The leaning axle of a 78 mm model globe must be carried from a vertical bronze sleeve. Heights are from the gearbox plate, distances from the sleeve's axis. The sleeve has a flat 5.5 mm out and 6.9 mm wide, free from 12.5 to 31.6 mm. The axle leans 23.5 degrees and meets the sleeve's axis at 89.9 mm, the globe's centre. Its 3.9 mm shoulder sits 25.4 mm out at 31.6 mm height; below that it is 3 mm, threaded, with flats 2.35 mm apart. It must not turn, but must shift 0.5 mm each way, outward and inward, to set a gear mesh. A wheel 35.5 mm across turns about the sleeve's axis from 31.8 mm up. Gears stand 17 mm high beyond 12 mm radius. A hand may press 8 N on the globe's rim. 200 a year.

The way out is between the gears below and the wheel above, so the bracket is a crank-shaped strip: up the sleeve's flat, outward with its top at 29 mm, 2.8 mm under the wheel, then bent up 23.5 degrees past the wheel's rim to make a square seat for the axle.

The worst load is 8 N on the far rim, 65 mm from the axle's seat: 520 N·mm. A strip 8.5 × 2.66 mm sees 52 MPa, and about 72 MPa where the slot narrows it. S355 steel takes that easily, and cuts by laser and folds at 2.2 mm inside radius.

The slot is 4.8 × 2.4 mm. Its sides hold the axle's flats and its length gives the 0.5 mm each way; a nut clamps the setting. I mill it after bending, so its place does not depend on the folds. The seat's angle does, since the axle's shoulder is clamped to the folded face: one degree out moves the globe's centre 1.1 mm. So I check the seat against the leg with an angle gauge, and correct the fold, before milling. The leg starts at 12.5 mm and is soldered to the flat.

The model, in CadQuery:

```python
"""Tilt bracket."""

import cadquery as cq
from math import cos, radians, sin, tan

MEDIUM = 1.52
PLATE = 2.66
PLATE_BEND_R = 2.2
END_PLAY = 0.1
MODULE = 0.5
DAY_TEETH, GLOBE_TEETH = 69, 27
POST_TOP = 31.7
SLEEVE_FLAT = 5.5
TILT_FOOT = 12.5
TILT_LEVEL = 27.7
TILT_W = 8.5
TILT_SLOT = (4.8, 2.4)  # it keys the polar rod by its flats, and lets it slide 0.5 each way to set the globe pinion's mesh
DAY_WHEEL_T = MEDIUM
DAY_WHEEL_TOP = POST_TOP + END_PLAY + DAY_WHEEL_T
TILT = 23.5
PINION_OUT = (DAY_TEETH + GLOBE_TEETH * cos(radians(TILT))) * MODULE / 2
GLOBE_Z = DAY_WHEEL_TOP + GLOBE_TEETH * MODULE / 2 * sin(radians(TILT)) + PINION_OUT / tan(radians(TILT))
TILT_SEAT = -63.6

along, up = cos(radians(TILT)), sin(radians(TILT))
x = -(TILT_SEAT - PLATE / 2) * up
z = GLOBE_Z + (TILT_SEAT - PLATE / 2) * along
seat = cq.Plane(origin=(x, 0, z), xDir=(along, 0, up), normal=(-up, 0, along))
leg, knee, radius = SLEEVE_FLAT + PLATE / 2, x - (z - TILT_LEVEL) / tan(radians(TILT)), PLATE_BEND_R + PLATE / 2
setback = radius * tan(radians(TILT / 2))  # from the knee to the ends of its bend

path = (
    cq.Workplane("XZ")
    .moveTo(leg, TILT_FOOT)
    .lineTo(leg, TILT_LEVEL - radius)
    .tangentArcPoint((leg + radius, TILT_LEVEL), relative=False)
    .lineTo(knee - setback, TILT_LEVEL)
    .tangentArcPoint((knee + setback * along, TILT_LEVEL + setback * up), relative=False)
    .lineTo(x + 3 * along, z + 3 * up)
)
bracket = cq.Workplane("XY", origin=(leg, 0, TILT_FOOT)).rect(PLATE, TILT_W).sweep(path)
bracket = bracket.union(cq.Workplane(seat).center(3, 0).circle(TILT_W / 2).extrude(PLATE / 2, both=True))
bracket = bracket.cut(cq.Workplane(seat).slot2D(*TILT_SLOT).extrude(PLATE, both=True))

result = bracket
```
